Four steel straps, 25 mm wide and 0.8 mm thick, pull this plate down on a fuel cell pack with up to 33.3 kN in all, or 4.16 kN in each of eight legs, and it has to spread that pull over a field 122 mm wide and 236 mm long. Measured from the centre of its flat underside, which covers 150 x 410 mm, the straps cross at y = ±41 and ±123 and run down at x = ±75, and an insulator below has two D4 pegs, 3 mm high, at (33, ±99). Two lifting handles with M6 screws at (±48, ±82) and a terminal bracket with M6 screws at (-48, ±14) sit on spacers whose tops are 30 mm up; one handle alone may lift the stack with 400 N, and 500 plates are needed a year.

A flat plate would take the whole strap pull at its two edges and bend over the cells. Here the top is a crown of R180 that runs into R17 shoulders. The crown's edge leans 20.8°, so the crown takes sin 20.8° = 36% of the pull directly above the pack, and the shoulders take the rest without a sharp bend in the strap.

The section is constant along the plate, so it is extruded. 6063-T6 suits a hollow profile with thin webs: 3 mm skin, 4.5 mm floor and five webs of 2.4 mm, which spread out toward the crown.

Three ribs run along the top. They are milled away over 26 mm at each strap, and the ends of these gaps keep the 25 mm strip in place. The handle and bracket holes pass through the skin only, because slot nuts slide into the chambers from the ends. A bead on the floor backs the blind peg holes. The front one is a slot, which lets the insulator shrink.

The part in build123d (millimetres):

```python
"""Top plate."""

import math
from build123d import *

UP = (Align.CENTER, Align.CENTER, Align.MIN)
SIDES = (1, -1)
WIDTH, LENGTH = 150, 410
TOP_H, CROWN_R, SHOULDER_R = 31, 180, 17
CROWN_LEAN = math.asin((WIDTH / 2 - SHOULDER_R) / (CROWN_R - SHOULDER_R))
SHOULDER_Z = TOP_H - CROWN_R + (CROWN_R - SHOULDER_R) * math.cos(CROWN_LEAN)
TOP_SKIN, TOP_FLOOR, TOP_WEB, TOP_CORNER_R, TOP_VOID_R = 3, 4.5, 2.4, 5, 2.5
TOP_WEBS = [((20.5, 1.5), (26, 28)), ((48, 2), (58.5, 19.5))]
RIB_PITCH, RIB_W, RIB_TOP = 26.5, 4, 32.5
BEAD_X, BEAD_R = 33, 4
FLOOR_NOTCH_X, FLOOR_NOTCH_W, END_NOTCH_DEPTH = -40, 8, 8
WEB_NOTCH_AT, WEB_NOTCH_H = (-23.5, 16.5), 13
SCALLOP_X, SCALLOP_R, SCALLOP_DEPTH = 64.5, 8, 3
STRAPS = 4
STRAP_PITCH = 82
STRAP_W = 25
STRAP_YS = [(k - (STRAPS - 1) / 2) * STRAP_PITCH for k in range(STRAPS)]
STRAP_GAP = STRAP_W + 1
HANDLE_Y = 82
HANDLE_SPAN = 96
HANDLE_HOLE = 6.6
HANDLE_NUT_Z = 14
CORE_PITCH = 22
PEG_Y = 4.5 * CORE_PITCH
PEG_H = 3
PEG_HOLE = 4.2
PEGS = [(BEAD_X, PEG_Y), (BEAD_X, -PEG_Y)]
SHRINK_PLAY = 1.4  # the rear peg alone places an insulator lengthwise: the front peg's hole is this much longer
UPPER_FIXINGS = [(-HANDLE_SPAN / 2, y) for y in (-14, 14)]  # M6, on spacers and slot nuts like the handles'


def crown(grow=0.0):
    """The top plate's outline, grown by so much above its floor."""
    x, z, r = WIDTH / 2 - SHOULDER_R, SHOULDER_Z, SHOULDER_R + grow
    blend_x, blend_z = x + r * math.sin(CROWN_LEAN), z + r * math.cos(CROWN_LEAN)
    with BuildSketch(mode=Mode.PRIVATE) as outline:
        with BuildLine():
            ThreePointArc((-blend_x, blend_z), (0, TOP_H + grow), (blend_x, blend_z))
            RadiusArc((blend_x, blend_z), (x + r, z), r)
            Polyline((x + r, z), (x + r, 0), (-x - r, 0), (-x - r, z))
            RadiusArc((-x - r, z), (-blend_x, blend_z), r)
        make_face()
    return outline.sketch


def webs(lines, thickness):
    """Webs along these centre lines, and their mirror images."""
    with BuildSketch(mode=Mode.PRIVATE) as strips:
        for side in SIDES:
            for (x0, z0), (x1, z1) in lines:
                with Locations((side * (x0 + x1) / 2, (z0 + z1) / 2)):
                    Rectangle(math.hypot(x1 - x0, z1 - z0), thickness, rotation=math.degrees(math.atan2(z1 - z0, side * (x1 - x0))))
    return strips.sketch


def peg_holes():
    """A hole at the rear and a slot at the front, for an insulator's pegs"""
    with BuildSketch(mode=Mode.PRIVATE) as holes:
        with Locations(PEGS[0]):
            Circle(PEG_HOLE / 2)
        with Locations(PEGS[1]):
            SlotCenterToCenter(SHRINK_PLAY, PEG_HOLE, rotation=90)
    return holes.sketch


def top_section():
    with BuildSketch(mode=Mode.PRIVATE) as voids:
        add(crown(-TOP_SKIN))
        Rectangle(WIDTH, 2 * TOP_FLOOR, mode=Mode.SUBTRACT)
        add(webs(TOP_WEBS, TOP_WEB), mode=Mode.SUBTRACT)
        Rectangle(TOP_WEB, 2 * TOP_H, mode=Mode.SUBTRACT)
        with Locations((BEAD_X, TOP_FLOOR)):
            Circle(BEAD_R, mode=Mode.SUBTRACT)
        offset(amount=-TOP_VOID_R)
        offset(amount=TOP_VOID_R)
    with BuildSketch(mode=Mode.PRIVATE) as section:
        add(crown())
        with Locations((0, RIB_TOP - RIB_W / 2)), GridLocations(RIB_PITCH, 0, 3, 1):
            RectangleRounded(RIB_W, RIB_W, 0.4)
        add(voids.sketch, mode=Mode.SUBTRACT)
    return section.sketch


def top_plan():
    with BuildSketch(mode=Mode.PRIVATE) as plan:
        RectangleRounded(WIDTH + 0.2, LENGTH, TOP_CORNER_R)
        with Locations((SCALLOP_X, SCALLOP_DEPTH - SCALLOP_R - LENGTH / 2)):
            Circle(SCALLOP_R, mode=Mode.SUBTRACT)
    return plan.sketch


with BuildPart() as plate:
    extrude(Plane.XZ * top_section(), amount=LENGTH / 2, both=True)
    with BuildSketch(*[Plane.XZ.offset(y) for y in STRAP_YS]):  # the gaps in the ribs keep the straps in place
        with Locations((0, RIB_TOP)):
            Rectangle(3 * RIB_PITCH, 3 * RIB_W)
        add(crown(), mode=Mode.SUBTRACT)
    extrude(amount=STRAP_GAP / 2, both=True, mode=Mode.SUBTRACT)
    extrude(top_plan(), amount=RIB_TOP + 1, mode=Mode.INTERSECT)
    with BuildSketch():
        with Locations((FLOOR_NOTCH_X, -LENGTH / 2)):
            SlotOverall(2 * END_NOTCH_DEPTH, FLOOR_NOTCH_W, rotation=90)
    extrude(amount=TOP_FLOOR + 1, mode=Mode.SUBTRACT)
    with BuildSketch(Plane.XZ.offset(LENGTH / 2)):
        with Locations(WEB_NOTCH_AT):
            Rectangle(WEB_NOTCH_H, WEB_NOTCH_H)
    extrude(amount=-END_NOTCH_DEPTH, mode=Mode.SUBTRACT)
    extrude(peg_holes(), amount=PEG_H + 0.5, mode=Mode.SUBTRACT)
    with Locations((0, 0, HANDLE_NUT_Z)), GridLocations(HANDLE_SPAN, 2 * HANDLE_Y, 2, 2):
        Cylinder(HANDLE_HOLE / 2, TOP_H, align=UP, mode=Mode.SUBTRACT)
    with Locations((0, 0, HANDLE_NUT_Z)), Locations(*UPPER_FIXINGS):  # for the terminal's bracket
        Cylinder(HANDLE_HOLE / 2, TOP_H, align=UP, mode=Mode.SUBTRACT)

result = plate.part
```
